When a child pushes a toy's motorised camera, something must give before the gears do. This gear is one half of that safety: it is driven by a 10-tooth, module 0.5 nylon pinion, shifted out by 0.25 module, at 11 mm centres with a 3.4:1 reduction, and drives a coaxial nylon pinion that lies against its face. That pinion has a 10.4 mm disc and 10 teeth of module 0.75 that drive the camera, will be shaped to match whatever this gear carries, and is pressed on by a spring with 6 N, rising to 7 N if it is pushed back 0.5 mm. Both turn freely on a 2 mm steel pin. Lifting the camera takes about 3 mN m here; the pair should let go in either direction at about 17 mN m. The parts are greased. Build rate is 50,000 a year.

The ratio and centres give 34 teeth of module 0.5, shifted in by 0.25 module to suit the pinion. A flat friction face would slip at 6 N × 0.1 × 3 mm, about 2 mN m, less than the camera needs. So I mould four radial dogs on the face, 0.5 mm high with 25° ramps on both sides, between 2.0 and 3.9 mm radius.

At 7 N, 2.95 mm mean radius and a friction of 0.1, they ride over at 7 × 2.95 × tan 31° = 12 mN m. As the pinion slides back, its teeth (at 3.75 mm radius) and its pin are each loaded with up to 5 N, and together drag with about 1 N: 8 × 2.95 × tan 31° = 14 mN m. But straight dogs bear at their outer ends once they turn, with a lever of about 3.7 mm, and 8 × 3.7 × tan 31° = 18 mN m. The 17 asked for lies between the two. Steeper dogs would depend still more on friction. The true value needs a test, greased and dry.

Acetal slides well on the nylon of both neighbours and moulds in one shot with the dogs. The wheel is 2.4 mm thick and its bore 2.12 mm. The gate lies in a dimple in the opposite face, so no stub rubs there and the dogs' face stays clean.

The model, in build123d:

```python
"""Clutch wheel."""

import math
from build123d import *

DRAFT = 1.0
CORE_DRAFT = 0.6  # ribs and bosses
PIN_FREE = 2.12
GATE_DIMPLE, GATE_STUB = (3.0, 0.4), (2.4, 0.1)  # across and deep: a gear's sprue is cut off under its face
FINE = 0.5
SHIFT = 0.25
BACKLASH = 0.14
CLUTCH_TEETH = 34
DOG_HIGH, DOG_RAMP, DOGS = 0.5, 25.0, 4  # dogs, pin and teeth are greased: dry, the clutch slips at over twice the torque
CLUTCH_FACE = 2.4


def lean(height, degrees=DRAFT):
    return abs(height) * math.tan(math.radians(degrees))


def polar(r, degrees, about=(0, 0)):
    return about[0] + r * math.cos(math.radians(degrees)), about[1] + r * math.sin(math.radians(degrees))


def outline(corners, inset=0.0, level=0.0, plane=Plane.XY):
    """The closed wire through rounded corners, set in by inset."""
    spots = [Vector(c[0], c[1], level) for c in corners]
    hand = math.copysign(1, sum(a.X * b.Y - b.X * a.Y for a, b in zip(spots, spots[1:] + spots[:1])))
    ends = []
    for k, (spot, corner) in enumerate(zip(spots, corners)):
        come, go = (spot - spots[k - 1]).normalized(), (spots[(k + 1) % len(spots)] - spot).normalized()
        turn = math.atan2(come.cross(go).Z, come.dot(go))
        spot = spot + Vector(-come.Y - go.Y, come.X + go.X) * (hand * inset / (1 + come.dot(go)))
        radius = corner[2] if len(corner) > 2 else 0
        reach = max(radius - inset * math.copysign(1, turn * hand), 0.2) * abs(math.tan(turn / 2)) if radius else 0
        ends.append((spot - come * reach, come, spot + go * reach))
    edges = []
    for (start, way, end), following in zip(ends, ends[1:] + ends[:1]):
        if (end - start).length > 1e-6:
            edges.append(Edge.make_tangent_arc(start, way, end))
        edges.append(Edge.make_line(end, following[0]))
    return plane.from_local_coords(Wire(edges))


def prism(corners, root, tip, draft=DRAFT, inset=0.0, plane=Plane.XY):
    """An outline drawn from root to tip along the plane's normal, narrowing by the draft."""
    start = outline(corners, inset, root, plane)
    if not draft:
        return Solid.extrude(Face(start), plane.z_dir * (tip - root))
    return Solid.make_loft([start, outline(corners, inset + lean(tip - root, draft), tip, plane)], ruled=True)


def across(corners, root=-100.0, tip=100.0, draft=0.0, inset=0.0):
    """A side view (y, z) drawn along x."""
    return prism(corners, root, tip, draft, inset, Plane.YZ)


def turned(profile, at=(0, 0), plane=Plane.XY):
    """A profile (radius, level) revolved about the plane's normal through at."""
    solid = Solid.revolve(Face(outline(profile, plane=Plane.XZ)), 360, Axis.Z)
    return plane.from_local_coords(solid.translate((at[0], at[1], 0)))


def post(at, root, tip, d, draft=CORE_DRAFT, plane=Plane.XY):
    """A round post, d across at its tip and wider at its root."""
    return turned([(0, root), (d / 2 + lean(tip - root, draft), root), (d / 2, tip), (0, tip)], at, plane)


def bore(at, mouth, end, d, lead=0.3, plane=Plane.XY):
    """A straight hole with a lead-in at its mouth."""
    way = math.copysign(1, end - mouth)
    entry = [(d / 2 + lead, mouth - way * 0.02), (d / 2, mouth + way * lead)] if lead else [(d / 2, mouth)]
    return turned([(0, entry[0][1]), *entry, (d / 2, end), (0, end)], at, plane)


def less(a, *others):
    return Compound(a.cut(*others).solids())


def gear_outline(teeth, module, shift, turn=0.0, span=None):
    """Edges of involute teeth, the first centred at turn degrees; span picks a run of them."""
    r, pressure = module * teeth / 2, math.radians(20)
    base, root, tip = r * math.cos(pressure), r + module * (shift - 1.25), r + module * (shift + 0.9)
    involute = lambda a: math.tan(a) - a
    half = lambda at: math.degrees((math.pi / 2 + 2 * shift * math.tan(pressure) - BACKLASH) / teeth + involute(pressure) - involute(math.acos(min(base / at, 1))))
    foot, edges = max(base, root), []
    levels = (foot, (foot + tip) / 2, tip)
    for k in span or range(teeth):
        middle = turn + 360 * k / teeth
        rise, fall = ([polar(at, middle + s * half(at)) for at in levels] for s in (-1, 1))
        start, end = (polar(root, middle + s * half(foot)) for s in (-1, 1))
        tooth = [Edge.make_three_point_arc(*rise), Edge.make_line(rise[2], fall[2]), Edge.make_three_point_arc(*fall[::-1])]
        if foot > root:
            tooth = [Edge.make_line(start, rise[0]), *tooth, Edge.make_line(fall[0], end)]
        edges += [*tooth, Edge.make_line(end, polar(root, middle + 360 / teeth - half(foot)))]
    return edges


def gate_stub(at, floor):
    return post(at, floor + 0.1, GATE_STUB[1], GATE_STUB[0], 0)


def dimple(at):
    """The hollow in a gear's face at z = 0, round the stub of its sprue."""
    return less(post(at, -0.1, GATE_DIMPLE[1], GATE_DIMPLE[0], 15), gate_stub(at, GATE_DIMPLE[1]))


def wheel_face(teeth, module):
    """A wheel, with a gap on +x."""
    return Face(Wire(gear_outline(teeth, module, -SHIFT, 180 / teeth)))


CLUTCH_GATE = (0, 5.2)


def dogs(level, grow=0.0):
    """Ramped radial ridges of the slip clutch."""
    foot = 0.2 + grow + (DOG_HIGH + 0.3) / math.tan(math.radians(DOG_RAMP))
    ridge = [(-foot, level - 0.3), (foot, level - 0.3), (0.2 + grow, level + DOG_HIGH + grow), (-0.2 - grow, level + DOG_HIGH + grow)]
    return [across(ridge, 2.0 - 4 * grow, 3.9 + 8 * grow).rotate(Axis.Z, 360 * k / DOGS) for k in range(DOGS)]


with BuildPart() as gear:
    extrude(wheel_face(CLUTCH_TEETH, FINE), CLUTCH_FACE, dir=(0, 0, 1))
    add(dogs(CLUTCH_FACE))
    add([bore((0, 0), 0, CLUTCH_FACE + 1, PIN_FREE, 0.2), dimple(CLUTCH_GATE)], mode=Mode.SUBTRACT)

result = gear.part
```
